A robot's hands hang on a crossbar, which a belt pulley turns through this spindle. Datum: the underside of the wrist bearing.

- Bearing: crossed rollers, bore 50, 13 high; its inner ring may be backed up to 57 across.
- Below: the pulley has a 26 mm pilot bore and six M4 on radius 18. It must clamp the inner ring.
- Above: the crossbar's 6 mm floor has its underside at 41 mm, with a 36 mm bore, six M5 on radius 28, and a 4 mm dowel on the same radius.
- A fixed ring surrounds the spindle, with a 73 mm bore from 13 to 15 mm up and a 77 mm bore from 15 to 18.5 mm up. No contact.
- Three lines, 4 to 6 mm thick, pass through the middle in a 22 mm plastic sleeve.
- Loads: about 8 N m of tilt, 25 N m of torque. Motion 78 degrees each way.
- Clean room, no coating. 100 a year.

One turned piece of stainless 303 joins bearing, pulley and crossbar; it needs no coating and machines easily. The 22 mm bore takes the sleeve.

The 50 mm journal ends 0.2 mm above the bearing's underside, so the pulley presses on the inner ring, against a 57 mm shoulder. Pilots of 25.96 and 35.96 mm centre pulley and crossbar with 0.04 mm of play.

Above the shoulder the body widens to 72 mm. That gives the M5 circle a broad face and leaves 2.5 mm to the fixed ring's 77 mm bore. The wide part starts 16 mm up, so its chamfered lower edge clears the ring's 73 mm lip by 1.4 mm.

Friction carries the torque. The pulley bears only on the inner ring, at a mean radius of about 26.5 mm. Six M4 at about 2.8 kN hold 6 x 2,800 x 0.15 x 0.0265 = 67 N m against 25, and the M5 on their wider circle hold more. The dowel only sets the crossbar's angle. The screw holes are drilled from both ends on the mill.

CAD program (build123d, mm):

```python
"""Wrist spindle."""

import math
from build123d import *

def ring(radius, count, start=0.0, x=0.0, y=0.0):
    """Points evenly spaced on a circle."""
    return [(x + radius * math.cos(a := math.radians(start + 360 * k / count)), y + radius * math.sin(a)) for k in range(count)]


PITCH = {2.5: 0.45, 3: 0.5, 4: 0.7, 5: 0.8, 6: 1.0, 8: 1.25}  # ISO metric coarse
FIT = 0.04
LEAD_IN = 0.5
NIP = 0.2
PILOT = 2
TURNTABLE_TOP = 521
WRIST_SLEEVE = (22, 19.5, 65, 46, 29)
LINK_GAP = 2
LOWER_H = 75
UPPER_H = 65
LOWER_Z = TURNTABLE_TOP + LINK_GAP
UPPER_Z = LOWER_Z + LOWER_H + LINK_GAP
LOWER_TOP, UPPER_TOP = LOWER_Z + LOWER_H, UPPER_Z + UPPER_H
RING_SEAT = 6
ARM_BEARING = (50, 80, 13)
INNER_STOP = 57
SPINDLE_PILOT = 26
FOOT_SCREWS = ring(18, 6, 30)
WRIST_BORE = WRIST_SLEEVE[0]
WRIST_HUB_D, WRIST_PILOT, WRIST_SCREWS, WRIST_DOWEL = 72, 36, ring(28, 6, 30), (-28, 0)
BAR_Z = 687
TOP = (Align.CENTER, Align.CENTER, Align.MAX)


def up(points, z=0.0):
    """Places on a face that looks up."""
    return [Pos(x, y, z) for x, y in points]


def down(points, z=0.0):
    return [Pos(x, y, z) * Rot(180, 0, 0) for x, y in points]


def drill(places, d, depth):
    with Locations(*places):
        Cylinder(d / 2, depth, align=TOP, mode=Mode.SUBTRACT)


def tap(places, m, depth, under=3):
    """A blind thread, drilled so many pitches deeper."""
    drill(places, m, depth)
    drill(places, round(m - PITCH[m] + 0.01, 1) if m > 2.5 else 2.05, depth + under * PITCH[m])


def turned(*corners):
    """Revolves an outline of (diameter, z) about z; a third number chamfers that corner."""
    points = []
    for k, (d, z, *edge) in enumerate(corners):
        here = Vector(d / 2, z)
        neighbours = [Vector(c[0] / 2, c[1]) for c in (corners[k - 1], corners[(k + 1) % len(corners)])]
        points += [here + (n - here).normalized() * edge[0] for n in neighbours] if edge else [here]
    with BuildSketch(Plane.XZ) as sketch:
        Polygon(*points, align=None)
    revolve(sketch.sketch, axis=Axis.Z)


def spindle_foot(bore):
    """The outline from a spindle's bore round its pilot to the shoulder on the bearing; z = 0 is the bearing's underside."""
    journal, _, width = ARM_BEARING
    return (bore, -PILOT), (SPINDLE_PILOT - FIT, -PILOT, LEAD_IN), (SPINDLE_PILOT - FIT, NIP), (journal, NIP, LEAD_IN), (journal, width), (INNER_STOP, width)


LOWER_BEARING_Z, UPPER_BEARING_Z = (z - RING_SEAT - ARM_BEARING[2] for z in (LOWER_TOP, UPPER_TOP))

neck, top = ARM_BEARING[2] + 3, BAR_Z - UPPER_BEARING_Z
with BuildPart() as part:
    turned(*spindle_foot(WRIST_BORE), (INNER_STOP, neck), (WRIST_HUB_D, neck, LEAD_IN), (WRIST_HUB_D, top, LEAD_IN), (WRIST_PILOT - FIT, top), (WRIST_PILOT - FIT, top + 3, LEAD_IN), (WRIST_BORE, top + 3, LEAD_IN))
    tap(down(FOOT_SCREWS, NIP), 4, 8)
    tap(up(WRIST_SCREWS, top), 5, 12)
    drill(up([WRIST_DOWEL], top), 4, 6)

result = part.part
```
